Inner frame of a folding quadcopter: it closes four arm hinges from above, roofs the battery and carries the electronics. Datum: x left, y aft, z up from the floor.
- Hinge axes x ±37, y −32 (arm top z 40.1) and y 31 (z 25.9). On each arm lies a 7 mm detent disc, 1.2 high. Its key, 4 wide, 2.2 high, reaches 6.6 inboard, 28° toward the nearer end; hold it against 0.13 N m. A 5.5 mm screw head rises 2.3.
- Battery 36.9 wide, top z 41.5, slides in from the tail.
- Board holes: (±15, 0.5 and 50.5), z 47.6; (±13.8, −30.5 and −8.2), z 46.6; GPS (±12.4, −54), z 50.
- Hull rim z 43.5 ahead of y −15, 28.1 behind y 15. Roof shell rests 1.2 higher, and at (±12, 58.2), z 44.7.
- Eight 1.7 mm tapping screws rise 4.8 out of the hull's screw wells at x ±22: at y −43.8 and −19 from z 35.7, at y 18 and 42.8 from z 21.5.
- Arm wires rise at x ±20.8, 3 to 10 mm from each hinge toward mid-length.
- 30,000 a year.

Hinges, battery and boards all need support in the same space, so one PC-ABS injection moulding does all three jobs. It has a 1.2 mm ledge between hull and roof shell, four upper lugs, and a battery tunnel under a 1.2 mm deck.

The tunnel is 37.5 mm wide and its roof lies at z 41.8, which gives the pack 0.3 mm at each side and above. Three windows lighten the deck. Two ribs across it tie the front lugs together.

Each lug has a blind pocket, 2.2 mm deep at the key and screw head. The 0.13 N m puts about 28 N on the key's flank, 4.7 mm from the axis, or some 10 MPa, which PC-ABS carries. Solid lugs would be 4.4 mm thick in front and 3.2 mm behind, against 1.2 mm in ledge and deck, and would sink on top; a 3 mm strip cored at the root would leave them so beside the pocket. So each lug is cored from below all round its pocket, and its root beside the wire slot, up to z 42.9 in front and 27.5 behind. That leaves 1.8 mm on top, 2 mm beside the key and about 1.5 mm in the cores' other walls. Even if the 28 N acts at the lip of the key's wall, 6 mm long and 2.6 mm high, it bends it with 28 × 2.6 ÷ (6 × 2² ÷ 6) = 18 MPa, well under the 50 MPa or so at which PC-ABS yields.

Bosses of 3.8 mm bring the boards to their heights. A slot behind each hinge widens into a way for the wires' plugs. Everything opens up or down, so the mould needs no slides.

The part in CadQuery (millimetres):

```python
"""Frame. The ledge, the four upper lugs, the battery tunnel and the board deck in one."""

import math
import cadquery as cq

SIDES = (1, -1)  # left, right
FRONT, REAR = -1, 1
WALL = 1.2
RIB = 1.0
DRAFT, FINE_DRAFT = 1.0, 0.6
LEAD_IN = 0.3
SCREW = dict(d=1.7, length=6, head=3.2, high=1.4, pilot=1.4, clear=2.0, well=3.6, boss=3.8)
TAIL_Y = 73
SCOOP_AT, SCOOP_R, SCOOP_Z = (36, -57.3), 15.5, 40
LEDGE = [(-50.5, 44.7), (-15, 44.7), (15, 29.3), (76, 29.3)]
SEAM = [(y, z - WALL) for y, z in LEDGE]
BELLY_Z = 9.6
HULL_FACETS = {
    "side": [(26, 0, 29), (26, 50, 29), (25.7, 0, 12)],
    "quarter": [(26, 56, 29), (24.6, 74, 29), (25.7, 56, 12)],
    "tail": [(0, 74.3, 29.3), (20, 74.3, 29.3), (0, 67.3, 13.3)],
    "tail corner": [(24.7, 71, 21.5), (25.8, 56.6, 16), (21.6, 67.3, 13.3)],
    "belly": [(0, 0, BELLY_Z), (20, 0, BELLY_Z), (0, 20, BELLY_Z)],
    "rise": [(0, 20, BELLY_Z), (20, 20, BELLY_Z), (0, 67.3, 13.3)],
    "bilge": [(25.7, 0, 12.3), (25.7, 20, 12.3), (21.5, 0, BELLY_Z)],
    "rear bilge": [(25.7, 20, 12.3), (25.7, 67.3, 16), (21.5, 20, BELLY_Z)],
    "bow": [(0, -56, 28), (20, -56, 28), (0, -51.5, 13.4)],
    "forefoot": [(0, -51.5, 13.4), (20, -51.5, 13.4), (0, -44, BELLY_Z)],
    "bow corner": [(25.8, -43, 14.6), (18.5, -51.5, 13.4), (21.5, -53, 19.5)],
}
HULL_MIDDLE = (0, 10, 28)
PIVOT_X = 37
PIVOT_Y = {FRONT: -32, REAR: 31}
ARM_Z = {FRONT: 29.7, REAR: 15.5}
ARM_H = 10.4
ARM_ANGLE = 35
FOLD = 126
FORK = {FRONT: [(24, -20.8), (41.7, -23.2), (41.7, -42.2), (24, -44.4)], REAR: [(24, 18), (42, 21.7), (42, 40), (24, 42.4)]}
CAP_GAP = 0.2
LUG_CORNER = 1.2
LUG_EDGE = 0.5
LUG_ROOF, LUG_WALL, KEY_WALL = 1.8, 1.6, 2  # left by the lugs' cores; the drafts take LUG_WALL down to about 1.5
LUG_CORE_X = (24.3, 25.8)  # the wall between a lug's two cores, over the hull's side
PIN_HEAD = (5.5, 1.1)
PLATE_D = 7
PLATE_SUNK = 1
PLATE_PLAY = 0.1
PLATE_KEY = (3, 6.6, 4, 2)
KEY_ANGLE = 180 - FOLD / 2  # from the open arm
BAY_X = 18.75
BAY_TOP = 41.8
DECK_TOP, DECK_Y, DECK_RAMP, DECK_NOSE_X, TUNNEL_X = BAY_TOP + WALL, (-57.5, 62), 6, 18.3, 19.9
FRAME_SCREW_X, FRAME_SCREW_AT, FRAME_SEAT = 22, (-13, 11.8), 6
WIRE_SLOT, PLUG_WAY = (20.12, 21.52, -10.4, -3.4), (17.4, 1.2)  # the slot that the arm's wires lie in opens into a way of 4.1 x 4.6 for their plugs
DECK_RIBS, DECK_RIB_H = (-36.6, -25.6), 1.6  # tie the two front forks together
TAIL_SCREWS = [(s * 12, 58.2) for s in SIDES]
CUP_SEAT = 1.7
BOARD_Z = 47.6
MOTOR_BOARD_HOLES = [(s * 15, y) for s in SIDES for y in (0.5, 50.5)]
FLIGHT_BOARD_HOLES = [(s * 13.8, y) for s in SIDES for y in (-30.5, -8.2)]
GROMMET_LIP = 1.0
GPS_Z = 50
GPS_SCREWS = [(s * 12.4, -54) for s in SIDES]
DECK_WINDOWS = [(0, -43.7, 30.4, 11.5), (0, -14, 18, 16), (0, 25, 22, 36)]  # x, y, width, length


def rect(x0, x1, y0, y1):
    return [(x0, y0), (x1, y0), (x1, y1), (x0, y1)]


def lean(height, angle):
    return height * math.tan(math.radians(angle))


def inset(points, distance):
    """The polygon with all its sides moved inward by distance, with sharp corners."""
    ring = [cq.Vector(x, y) for x, y in points]
    after = [(q - p).normalized() for p, q in zip(ring, ring[1:] + ring[:1])]
    area = sum(p.x * q.y - q.x * p.y for p, q in zip(ring, ring[1:] + ring[:1]))
    inward = math.copysign(1, area) * distance
    moved = []
    for k, p in enumerate(ring):
        a, b = after[k - 1], after[k]
        step = inward / (1 + a.dot(b))
        moved.append((p.x - step * (a.y + b.y), p.y + step * (a.x + b.x)))
    return moved


def pad(points, start, end, taper=0, true_at=None):
    """The polygon extruded from start to end, narrowing that way by the draft angle taper; it has its true size at start, or at true_at."""
    neutral, way = start if true_at is None else true_at, math.copysign(1, end - start)
    first, last = (
        [(x, y, z) for x, y in inset(points, lean(way * (z - neutral), taper))]
        for z in (start, end)
    )
    n = len(points)
    sides = [[first[k - 1], first[k], last[k], last[k - 1]] for k in range(n)]
    faces = [cq.Face.makeFromWires(cq.Wire.makePolygon(ring, close=True)) for ring in (first, last, *sides)]
    return cq.Workplane(obj=cq.Solid.makeSolid(cq.Shell.makeShell(faces)))


def across(points, x0=-60, x1=60):
    """A side view (y, z) extruded along x."""
    return cq.Workplane("YZ", origin=(x0, 0, 0)).polyline(points).close().extrude(x1 - x0)


def block(x0, x1, y0, y1, z0, z1, taper=0):
    return pad(rect(x0, x1, y0, y1), z0, z1, taper)


def post(at, d, start, end, taper=0):
    """A round boss or hole of diameter d at start, narrowing toward end."""
    high = abs(end - start)
    origin, way = cq.Vector(*at, start), cq.Vector(0, 0, math.copysign(1, end - start))
    if taper:
        solid = cq.Solid.makeCone(d / 2, d / 2 - lean(high, taper), high, origin, way)
    else:
        solid = cq.Solid.makeCylinder(d / 2, high, origin, way)
    return cq.Workplane(obj=solid)


def bore(at, d, mouth, end, taper=FINE_DRAFT, lead=LEAD_IN):
    """A cored hole of diameter d, from its mouth, which has a lead-in, to end."""
    r, deep, way = d / 2, abs(end - mouth), math.copysign(1, end - mouth)
    section = [(0, -0.1), (r + lead + 0.1, -0.1), (r, lead), (r - lean(deep - lead, taper), deep), (0, deep)]
    return (
        cq.Workplane("XZ", origin=(*at, mouth))
        .polyline([(x, way * z) for x, z in section])
        .close()
        .revolve(360, (0, 0, 0), (0, 1, 0))
    )


def pilot(at, mouth, end, screw=SCREW):
    return bore(at, screw["pilot"], mouth, end, lead=0.2)


def pair(shape):
    """The shape and its image on the other side."""
    return shape.mirror("YZ", union=True)


def cup(at, z, seat, screw=SCREW, floor=WALL):
    """A cup on a wall whose outside is at z, in which a screw's head sinks: its outside, and what is cored from it."""
    wide = screw["well"] + 2 * RIB
    return post(at, wide, seat + floor, z + 0.3, -FINE_DRAFT), [post(at, screw["well"], seat, z - 3, -FINE_DRAFT), post(at, screw["clear"], seat - 1, seat + floor + 1)]


def scoops(taper=DRAFT):
    """The two hollows in the hull's sides that take the folded rear motors, wider at the foot by taper."""
    d = 2 * (SCOOP_R + lean(SCOOP_Z, taper))
    return pair(post(SCOOP_AT, d, 0, 65, taper))


def tub():
    """The faceted hull, with no top."""
    hull = block(-30, 30, -70, 85, 0, 50)
    for points in HULL_FACETS.values():
        a, b, c = (cq.Vector(*p) for p in points)
        out = (b - a).cross(c - a).normalized()
        out = out * math.copysign(1, out.dot(a - cq.Vector(*HULL_MIDDLE)))
        for s in SIDES if abs(out.x) > 1e-6 else (1,):
            facet = cq.Plane(origin=(s * a.x, a.y, a.z), normal=(s * out.x, out.y, out.z))
            hull = hull.cut(cq.Workplane(facet).rect(500, 500).extrude(250))
    return hull.cut(scoops())


def frame_screws(end):
    return [(FRAME_SCREW_X, PIVOT_Y[end] + end * y) for y in FRAME_SCREW_AT]


def cap_z(end):
    """The underside of a fork's upper lug."""
    return ARM_Z[end] + ARM_H + CAP_GAP


def lug(end, top, foot):
    """A lug with round corners, its top edge chamfered but for its root."""
    return (
        pad(FORK[end], top, foot, DRAFT)
        .edges()
        .filter(lambda e: e.Center().x > PIVOT_X and e.BoundingBox().zlen > 1)
        .fillet(LUG_CORNER)
        .edges()
        .filter(lambda e: abs(e.Center().z - top) < 0.01 and e.Center().x > FORK[end][0][0] + 1)
        .chamfer(LUG_EDGE)
    )


def tunnel():
    """The battery bay, up to the deck."""
    return pad(rect(-BAY_X, BAY_X, -80, 100), BAY_TOP, 10, -FINE_DRAFT)


def at_pivot(shape, end):
    """The shape moved to a left fork's pivot and turned to the notch plate's key."""
    return shape.rotate((0, 0, 0), (0, 0, 1), end * (ARM_ANGLE + KEY_ANGLE)).translate((PIVOT_X, PIVOT_Y[end], cap_z(end)))


def plate_pocket():
    """In an upper lug, for the notch plate, its key and the screw's head."""
    _, reach, wide, high = PLATE_KEY
    half, deep = wide / 2 + PLATE_PLAY, high + 2 * PLATE_PLAY
    flank = [(half + LEAD_IN + 0.1, -0.1), (half, LEAD_IN), (half - lean(deep, DRAFT), deep)]
    key = across([*flank, *[(-y, z) for y, z in reversed(flank)]], 0, reach + LEAD_IN)
    return (
        key.union(bore((0, 0), PLATE_D + PLATE_PLAY, 0, PLATE_SUNK + PLATE_PLAY, DRAFT, lead=0.2))
        .union(post((0, 0), PIN_HEAD[0] + 2 * PLATE_PLAY, 0, deep, DRAFT))
    )


def wire_slot(end):
    """Through the frame behind a left fork: the slot for the arm's wires, and the way for their plugs."""
    (x0, x1, first, last), (inner, outer), z = WIRE_SLOT, PLUG_WAY, cap_z(end)
    slot = [(x1, first), (x1, outer), (inner, outer), (inner, last), (x0, last), (x0, first)]
    return pad([(x, PIVOT_Y[end] + end * u) for x, u in slot], z - 1, 50, FINE_DRAFT, true_at=z + 3)


def fork_edge(end, outer, x):
    """The y of a fork's inner or outer end at x."""
    (x0, y0), (x1, y1) = (FORK[end][3], FORK[end][2]) if outer else FORK[end][:2]
    return y0 + (y1 - y0) * (x - x0) / (x1 - x0)


def lug_cores(end):
    """What is cored from under a left upper lug, round its pocket, and from under its root, beside the wire slot."""
    y, z, top = PIVOT_Y[end], cap_z(end), LEDGE[0 if end == FRONT else -1][1] - LUG_ROOF
    (_, reach, wide, _), (root_x, near) = PLATE_KEY, LUG_CORE_X
    far, half = FORK[end][1][0] - LUG_WALL, wide / 2 + PLATE_PLAY + KEY_WALL
    inner = lambda x: (x, fork_edge(end, False, x) + end * LUG_WALL)
    outer = lambda x: (x, fork_edge(end, True, x) - end * LUG_WALL)
    pocket_walls = block(0, reach + LEAD_IN + KEY_WALL, -half, half, -1.1, 3, -DRAFT).union(
        post((0, 0), PLATE_D + PLATE_PLAY + 2 * LUG_WALL, -1.1, 3, -DRAFT)
    )
    core = pad([inner(near), inner(far), outer(far), outer(near)], z - 1, top, DRAFT).cut(at_pivot(pocket_walls, end))

    slot_x, first, way_end, last = WIRE_SLOT[1] + LUG_WALL, WIRE_SLOT[2] + 1, PLUG_WAY[1] + LUG_WALL, FRAME_SCREW_AT[1] - 2.5
    root = [(slot_x, first), (root_x, first), (root_x, last), (TUNNEL_X + 0.5, last), (TUNNEL_X + 0.5, way_end), (slot_x, way_end)]
    return [core, pad([(x, y + end * u) for x, u in root], z - 1, top, DRAFT)]


frame = tub().intersect(across([*LEDGE, *reversed(SEAM)]))
frame = frame.cut(block(-TUNNEL_X, TUNNEL_X, -60, 90, 0, 50))
for end in (FRONT, REAR):
    top, y = LEDGE[0 if end == FRONT else -1][1], PIVOT_Y[end]
    back = FORK[end][0][0]
    frame = frame.union(pair(lug(end, top, cap_z(end))))
    frame = frame.union(pair(block(BAY_X - 0.2, back + 0.3, *(y + end * (u - 0.5) for u in FRAME_SCREW_AT), top - 0.5, cap_z(end), DRAFT)))
    for at in frame_screws(end):
        frame = frame.union(pair(post(at, SCREW["boss"], ARM_Z[end] + FRAME_SEAT, top - 0.4, -FINE_DRAFT)))

# tunnel walls and deck
(y0, high), (y1, _), (y2, low), _ = LEDGE
at_height = lambda z: y1 + (y2 - y1) * (high - z) / (high - low)
wall = [(y0, BAY_TOP), (y0, high), (y1, high), (at_height(DECK_TOP), DECK_TOP), (DECK_Y[1], DECK_TOP), (DECK_Y[1] + DECK_RAMP, low), (TAIL_Y, low), (TAIL_Y, low - WALL), (y2, low - WALL), (at_height(BAY_TOP + WALL), BAY_TOP)]
frame = frame.union(pair(across(wall, BAY_X - 0.5, 21).intersect(pad(rect(0, TUNNEL_X, -80, 100), 50, 20, -FINE_DRAFT, true_at=high))))
frame = frame.union(block(-BAY_X, BAY_X, y0, DECK_Y[1], BAY_TOP, DECK_TOP))
frame = frame.union(block(-DECK_NOSE_X, DECK_NOSE_X, DECK_Y[0], y0 + 1, BAY_TOP, DECK_TOP))
frame = frame.cut(tunnel())
for x, y, wide, long in DECK_WINDOWS:
    frame = frame.cut(cq.Workplane("XY", origin=(x, y, BAY_TOP)).rect(wide, long).extrude(WALL).edges("|Z").fillet(3))
for y in DECK_RIBS:
    frame = frame.union(block(-BAY_X - 0.5, BAY_X + 0.5, y - WALL / 2, y + WALL / 2, BAY_TOP + 0.3, DECK_TOP + DECK_RIB_H, DRAFT))
seats = [(at, BOARD_Z) for at in MOTOR_BOARD_HOLES] + [(at, BOARD_Z - GROMMET_LIP) for at in FLIGHT_BOARD_HOLES] + [(at, GPS_Z) for at in GPS_SCREWS]
for at, z in seats:
    frame = frame.union(post(at, SCREW["boss"], z, BAY_TOP + 0.3, -DRAFT))
for at, z in seats:
    frame = frame.cut(pilot(at, z, z - SCREW["length"]))
frame = frame.union(pair(post((4.2, DECK_RIBS[0]), 2.4, BOARD_Z - 0.4, BAY_TOP + 0.3, -DRAFT)))  # back the flight board against a hard press
for at in TAIL_SCREWS:
    outside, cores = cup(at, BAY_TOP, BAY_TOP + CUP_SEAT)
    frame = frame.union(outside)
    for core in cores:
        frame = frame.cut(core)

for end in (FRONT, REAR):
    frame = frame.cut(pair(at_pivot(plate_pocket(), end)))
    frame = frame.cut(pair(wire_slot(end)))
    for at in frame_screws(end):
        frame = frame.cut(pair(pilot(at, ARM_Z[end] + FRAME_SEAT, cap_z(end) + 1.8)))
    for core in lug_cores(end):  # or the thick lugs would sink
        frame = frame.cut(pair(core))

result = frame
```
